This frame sits inside a drone's ball camera. It holds the camera and links it to the tilt motor on the right and a bearing hub on the left.

Origin at the ball's centre; x right, y rear, z up.
- Camera: 50 wide, 60 high, 250 g. Its rear feet lie at y = 47, with M2.5 threads at x = ±17, z = ±15.
- Motor: turning face at x = 35.5, four M2.5 on a 22 mm circle, screwed from inside the frame. Three leads come through its centre in a bush 12.8 mm across, and must not be tugged.
- Hub: seat at x = -35.5, two M3 on a 30 mm circle at 45 degrees.
- Gyro on the back: two M2.5 at x = ±9, z = 0. It must move exactly with the camera.
- The ball's rear shell: two M3 from behind at x = 0, z = ±14.
- The ball's inside radius is 74.8 mm.
- Landings of 3 g.
- 120 frames are made a year.

Three faces are wanted: one for the motor, one for the hub, one behind the camera. A U bent from a single 2 mm sheet gives all three, with no joint between gyro and camera.

I take 5052-H32, which bends to a 2 mm inside radius. The blank is laser-cut with its holes and folded twice. The U is 71 mm wide and 44 mm high. Its legs run from the web at y = 47 to y = -16, far enough past the tilt axis for the screw circles, and leave 8.5 mm beside the camera.

The motor's screws go in from inside, where there is no room for a hand. Four 5 mm holes in the left leg, opposite them, let a long driver through before the hub is fitted.

Hub and shell need longer threads than 2 mm sheet gives, so there are four 4.2 mm holes for M3 clinch nuts. The right leg has a 13 mm hole for the bush, and two 3.4 mm holes behind it for a cable tie that takes any tug off the leads.

The model, in FreeCAD:

```python
"""Cradle."""

import math
import FreeCAD as App
import Part
from FreeCAD import Vector

CLEAR = {2: 2.4, 2.5: 2.9, 3: 3.4, 4: 4.5}  # clearance holes
TIE = (2.5, 1.1)
TIE_HOLE = 3.4
RUN_GAP = 1
GM_H = 20
GM_ROTOR_PCD = 22
DRUM = 54.5
CHEEK_IN = DRUM + RUN_GAP
CAMERA = (50, 88, 60)
CAMERA_FRONT = -45
CAMERA_FEET = (17, 15, 4)
GYRO_PCD = 18
CRADLE_T, CRADLE_H, CRADLE_FRONT, CRADLE_WEB, CRADLE_OUT = 2, 44, -16, CAMERA_FRONT + CAMERA[1] + CAMERA_FEET[2], CHEEK_IN - GM_H
CRADLE_NUT = 14
IDLER_PCD = 30
SHAFT_WAY, CLINCH_HOLE, DRIVER_HOLE = 13, 4.2, 5
CRADLE_TIE, CRADLE_TIE_Y = (4.6, 3.6), 26
X, Y = Vector(1, 0, 0), Vector(0, 1, 0)


def polar(r, angle):
    return r * math.cos(math.radians(angle)), r * math.sin(math.radians(angle))


def circle_of(pcd, count=4, start=45):
    return [polar(pcd / 2, start + 360 * k / count) for k in range(count)]


def bore(shape, points, way, d, depth):
    """Holes that go in from each point, against way."""
    return shape.cut([Part.makeCylinder(d / 2, depth, Vector(*p), way * -1) for p in points])


def block(half_width, back, radius):
    """A block from the cradle's front to back, with its two upright back edges rounded."""
    box = Part.makeBox(2 * half_width, back - CRADLE_FRONT, CRADLE_H, Vector(-half_width, CRADLE_FRONT, -CRADLE_H / 2))
    edges = [e for e in box.Edges if e.BoundBox.ZLength > CRADLE_H / 2 and e.CenterOfMass.y > back - 0.01]
    return box.makeFillet(radius, edges)


ROTOR_HOLES = circle_of(GM_ROTOR_PCD, start=0)
GYRO_HOLES = circle_of(GYRO_PCD, 2, 0)
CAMERA_HOLES = [(x * CAMERA_FEET[0], z * CAMERA_FEET[1]) for x in (-1, 1) for z in (-1, 1)]
IDLER_HOLES = circle_of(IDLER_PCD, 2)
CRADLE_TIE_HOLES = [(CRADLE_TIE_Y, k * (CRADLE_TIE[0] + TIE[1]) / 2) for k in (-1, 1)]

out, web = CRADLE_OUT, CRADLE_WEB + CRADLE_T
cradle = block(out, web, 2 * CRADLE_T).cut(block(out - CRADLE_T, CRADLE_WEB, CRADLE_T))
cradle = bore(cradle, [(out, y, z) for y, z in ROTOR_HOLES], X, CLEAR[2.5], CRADLE_T)
cradle = bore(cradle, [(out, 0, 0)], X, SHAFT_WAY, CRADLE_T)
cradle = bore(cradle, [(out, y, z) for y, z in CRADLE_TIE_HOLES], X, TIE_HOLE, CRADLE_T)
cradle = bore(cradle, [(-out, y, z) for y, z in ROTOR_HOLES], X * -1, DRIVER_HOLE, CRADLE_T)
cradle = bore(cradle, [(-out, y, z) for y, z in IDLER_HOLES], X * -1, CLINCH_HOLE, CRADLE_T)
cradle = bore(cradle, [(0, web, z) for z in (-CRADLE_NUT, CRADLE_NUT)], Y, CLINCH_HOLE, CRADLE_T)
cradle = bore(cradle, [(x, web, z) for x, z in CAMERA_HOLES + GYRO_HOLES], Y, CLEAR[2.5], CRADLE_T)

result = cradle
Part.show(result)
```
